- Closes the rod end of an electric cylinder, guides the rod and backs the end buffer.
- Datum: the barrel's end face, z = 0, with z outward.
- Barrel: 65 mm square, corners 6 mm; locating bore 53 mm; M6 threads on a 46.5 mm square.
- Rod: 34.92 mm, chromed. It runs in a bought bush, 39 mm outside and 15 long, behind a bought wiper, 45 mm outside and 5 deep.
- Buffer ring inside the barrel, 47 outside and 38 inside, its outer end at z = -3, glued to this part.
- Room: 18 mm beyond the barrel. A joint block swings closely past the outer edges.
- Hardest hit on the buffer about 15 kN, pushing outward.
- Indoor dust.
- 360 a year.

Bush and locating spigot must be concentric, so both are milled in one set-up from a 6061 block. The wiper's seat follows from the other side.

The cap is 17 mm thick outside the barrel, with a 3 mm spigot of 52.96 mm inside it. Bush and wiper need 15 + 5 = 20 mm, exactly what the two add up to. Letting the bush run down through the spigot keeps the cap inside its 18 mm of room.

The spigot's end is a flat ring that the buffer is glued to. A 15 kN hit goes through the cap to four M6 screws, about 3.8 kN each, or 190 MPa on their 20 mm² of thread.

The screw heads sink fully into 6.5 mm counterbores and the outer edges are chamfered 2 mm, because the joint block passes close by.

The part in CadQuery (millimetres):

```python
"""Front cap."""

import cadquery as cq

METRIC = {4: (0.7, 3.3, 4.5, 9), 5: (0.8, 4.2, 5.5, 11.2), 6: (1, 5, 6.6, 13.4), 8: (1.25, 6.8, 9, 17.9)}
LEAD_IN = 0.5
TIE = 46.5
TIE_BORE = 11
BARREL = 65
BARREL_R = 6
BARREL_SEAT_D = 53
SPIGOT_PLAY = 0.04
CAP_L, CAP_SPIGOT, CAP_SINK, CAP_CHAMFER = 17, 3, 6.5, 2
ROD_BUSH_D = 39
WIPER_D = 45
WIPER_L = 5


def turned(*profile):
    """A round body about z, from its half section: (diameter, z) corners."""
    return (
        cq.Workplane("XZ")
        .polyline([(d / 2, z) for d, z in profile])
        .close()
        .revolve(360, (0, 0), (0, 1))
    )


CAP_SPIGOT_D = BARREL_SEAT_D - SPIGOT_PLAY

spigot = (
    cq.Workplane("XY")
    .circle(CAP_SPIGOT_D / 2)
    .extrude(-CAP_SPIGOT)
    .faces("<Z")
    .edges()
    .chamfer(LEAD_IN)
)

floor = CAP_L - WIPER_L
bore = turned(
    (0, -CAP_SPIGOT),
    (ROD_BUSH_D + 2 * LEAD_IN, -CAP_SPIGOT),
    (ROD_BUSH_D, LEAD_IN - CAP_SPIGOT),
    (ROD_BUSH_D, floor),
    (WIPER_D, floor),
    (WIPER_D, CAP_L - LEAD_IN),
    (WIPER_D + 2 * LEAD_IN, CAP_L),
    (0, CAP_L),
)

cap = (
    cq.Workplane("XY")
    .rect(BARREL, BARREL)
    .extrude(CAP_L)
    .edges("|Z")
    .fillet(BARREL_R)
    .faces(">Z")
    .edges()
    .chamfer(CAP_CHAMFER)
    .union(spigot)
    .cut(bore)
    .faces(">Z")
    .workplane(origin=(0, 0, CAP_L))
    .rarray(TIE, TIE, 2, 2)
    .cboreHole(METRIC[6][2], TIE_BORE, CAP_SINK)
)

result = cap
```
